This piece holds the right-hand gearmotor on a robot car's deck and carries the right side of a cell holder that slides in above it. Yearly need: 5,000. Datum: on the deck, midway between the two fixing holes; mm.

- Fixing holes: 2.6 wide, 12.1 to each side. 2.3 x 8 screws come up through the 2 mm deck.
- Gearbox: centred, 18.8 wide, 22.4 high; its case ends 27.3 behind, and a tab 8.7 to 13.7 up ends 32.3 behind. Its outboard side has a nub, 4 in diameter and 1.5 high, 4.85 behind and 11.2 up, which must fix it fore and aft.
- Cell holder: underside 23.9 up, right edge 4.3 outboard, from 32.1 ahead to 25.9 behind. Pupils push it in from the rear by feel. An upper deck, 40 up and 1 above the cells, keeps it from lifting out.
- The holder's sprung arm has a barb to be caught: rear face 19.9 behind, tip 13.8 inboard, arm face 15.7 inboard, 17.9 to 23.9 up.
- A post's inner face is 9.6 outboard, 41 behind. The tyre is 16.8 outboard.
- Loads: 6 N lifting the gearbox; half of a 110 g battery.

Holding down and guiding meet in one ABS moulding: a bridge over the gearbox, with a ledge on top.

The legs are 2.7 mm thick, with a screw boss on each. The roof is 22.2 mm above the feet, 0.2 less than the gearbox's height. So the feet never touch the deck, and the screws clamp the gearbox. The mould's 0.6° draft helps: the opening is 19.3 mm at the feet and closes to 18.8 at the roof. A groove, open below, drops over the nub with 0.1 mm of play.

The bridge is 1.5 mm thick. 6 N at mid-span gives about 28 N mm, or 8 MPa.

The holder slides on a 4 mm ledge, beside a 3 mm fence, up to a stop at the front. At the rear the fence flares by 5.2 mm, in line with the post's inner face, and the ledge slopes down 6 mm, so the holder finds its way in. An inner rail along the gearbox ends in a square catch that holds the barb 1.5 mm deep.

The part in CadQuery (millimetres):

```python
"""Right motor bracket. The origin is midway between the screws, at the feet, 0.2 above the deck; +y is to the rear, -x outboard.
MOTOR_X, BRACKET_Y, MOUTH_Y, CATCH_Y and HOLDER_Y count from the deck's middle."""

import math
import cadquery as cq

DRAFT = 0.6
PILOT_D = 1.75
LEAD_IN = 0.3
GRID = 4.85  # a square grid of holes, with a second one in its middles
CASE_HALF_H = 11.2
CASE_HALF_W = 9.4
NUB_D, NUB_H = 4, 1.5
PLAY = 0.2
MOTOR_X, LEG_X = 5.5 * GRID, 2.5 * GRID
BRACKET_Y, NUB_Y = 2.5 * GRID, GRID  # the screws on the deck; the nub behind the screws
BRACKET_L, BRACKET_TOP, LEG_T, LEG_BOSS_D = 8.5, 1.5, 2.9, 5.2
LEG_PILOT_L, LEG_CORE_D = 7, 2.6
CLAMP_GAP = 0.2  # under the feet: the screws pass free through the deck, and draw the bridge down on the gearbox
ROOF = 2 * CASE_HALF_H - CLAMP_GAP
FENCE_T, FENCE_H, LEDGE_W = 1.5, 3, 4  # the battery holder's cradle
MOUTH_Y, MOUTH_L, MOUTH_FLARE, MOUTH_DROP = 40, 12.5, 5.2, 6  # its mouth opens as wide as the posts, and slopes down
RAIL_H, CATCH_Y, CATCH_L, CATCH_LEAD = 6.5, 32, 2, 5  # the catch for the battery tray's barb
HOLDER_W = 62
HOLDER_L = 58
HOLDER_Y = 9
TRAY_W = 22
ARM_PLAY = 0.4


def lean(height):
    return height * math.tan(math.radians(DRAFT))


def over_mouth(z):
    """All that lies above the slope of the cradle's mouth, which starts down from the height z."""
    start = MOUTH_Y - BRACKET_Y
    return (
        cq.Workplane("YZ")
        .polyline([(start, z), (start + 3 * MOUTH_L, z - 3 * MOUTH_DROP), (start + 3 * MOUTH_L, 2 * ROOF), (start, 2 * ROOF)])
        .close()
        .extrude(HOLDER_W, both=True)
    )


def bracket_room():
    """What the gearbox takes up between the legs, with a groove for its nub on either side, and the room under the rail and the mouth.
    The draft leads the gearbox in, and closes on its sides at the roof."""
    half_w = CASE_HALF_W + lean(ROOF)
    room = (
        cq.Workplane("XY")
        .polyline([(-half_w, -HOLDER_L), (half_w, -HOLDER_L), (half_w, 2 * BRACKET_L),
                   (2 * CASE_HALF_W, 2 * BRACKET_L), (2 * CASE_HALF_W, HOLDER_L), (-half_w, HOLDER_L)])
        .close()
        .extrude(ROOF, taper=DRAFT)
    )
    groove = (
        cq.Workplane("XY")
        .moveTo(0, NUB_Y)
        .rect(2 * (CASE_HALF_W + NUB_H + PLAY), NUB_D + PLAY / 2 + 2 * lean(CASE_HALF_H))
        .extrude(CASE_HALF_H + NUB_D, taper=DRAFT)
    )
    under_rail = (
        cq.Workplane("XY")
        .moveTo(-2 * CASE_HALF_W, BRACKET_L - 0.5)
        .rect(2 * CASE_HALF_W, MOUTH_Y - BRACKET_Y, centered=False)
        .extrude(ROOF + BRACKET_TOP - RAIL_H, taper=DRAFT)
    )
    return room.union(groove).union(under_rail).cut(over_mouth(ROOF))


def make_left_bracket():
    """Straddles a gearbox. The battery holder slides in on top from the rear, up the flared mouth and along the ledge to a stop.
    The inner rail lies along the gearbox, and ends in the catch."""
    height, side, low = ROOF + BRACKET_TOP, HOLDER_W / 2 - MOTOR_X + PLAY, ROOF - MOUTH_DROP
    front, mouth = HOLDER_Y - BRACKET_Y - HOLDER_L / 2 - PLAY, MOUTH_Y - BRACKET_Y
    rail, tooth, catch = lean(height) - CASE_HALF_W - LEG_T + 0.1, TRAY_W / 2 + ARM_PLAY - MOTOR_X, CATCH_Y - BRACKET_Y
    fence = [(side, front), (side, mouth), (side + MOUTH_FLARE, mouth + MOUTH_L)]
    ledge = (
        cq.Workplane("XY", origin=(0, 0, low))
        .polyline([(side - LEDGE_W + 0.1, front - FENCE_T / 2), (side + FENCE_T / 2, front - FENCE_T / 2),
                   *[(x + FENCE_T / 2, y - 0.1) for x, y in fence[1:]], (side - LEDGE_W + 0.1, mouth + MOUTH_L - 0.1)])
        .close()
        .extrude(height - low, taper=DRAFT)
        .cut(over_mouth(height))
    )
    legs = (
        cq.Workplane("XY", origin=(0, BRACKET_L / 2 - 0.5, 0))
        .placeSketch(cq.Sketch().rect(2 * (CASE_HALF_W + LEG_T), BRACKET_L + 1).vertices().fillet(0.8))
        .extrude(height, taper=DRAFT)
    )
    bosses = (
        cq.Workplane("XY")
        .pushPoints([(LEG_X, 0), (-LEG_X, 0)])
        .circle(LEG_BOSS_D / 2)
        .extrude(height, taper=DRAFT)
    )
    cradle = (
        cq.Workplane("XY", origin=(0, 0, low))
        .polyline([(side - LEDGE_W, front - FENCE_T), (side + FENCE_T, front - FENCE_T),
                   *[(x + FENCE_T, y) for x, y in fence[1:]], *fence[::-1], (side - LEDGE_W, front)])
        .close()
        .extrude(height + FENCE_H - low, taper=DRAFT)
    )
    inner_rail = (
        cq.Workplane("XY", origin=(0, 0, height - RAIL_H))
        .polyline([(rail, BRACKET_L - 1.2), (1 - CASE_HALF_W, BRACKET_L - 1.2), (1 - CASE_HALF_W, BRACKET_L - 0.5), (-CASE_HALF_W, BRACKET_L - 0.5),
                   (-CASE_HALF_W, catch + CATCH_L + CATCH_LEAD), (rail + 1, catch + CATCH_L + CATCH_LEAD), (tooth, catch + CATCH_L), (tooth, catch), (rail, catch)])
        .close()
        .extrude(RAIL_H, taper=DRAFT)
    )
    screw_hole = (
        cq.Workplane("XZ")
        .polyline([(0, 0), (PILOT_D / 2 + LEAD_IN, 0), (PILOT_D / 2, LEAD_IN), (PILOT_D / 2, LEG_PILOT_L),
                   (LEG_CORE_D / 2 - lean(height), LEG_PILOT_L), (LEG_CORE_D / 2, height), (0, height)])
        .close()
        .revolve(360, (0, 0, 0), (0, 1, 0))
    )
    return (
        legs.union(bosses)
        .union(cradle)
        .union(ledge)
        .union(inner_rail)
        .cut(bracket_room())
        .cut(screw_hole.translate((LEG_X, 0, 0)))
        .cut(screw_hole.translate((-LEG_X, 0, 0)))
    )


result = make_left_bracket().mirror("YZ")
```
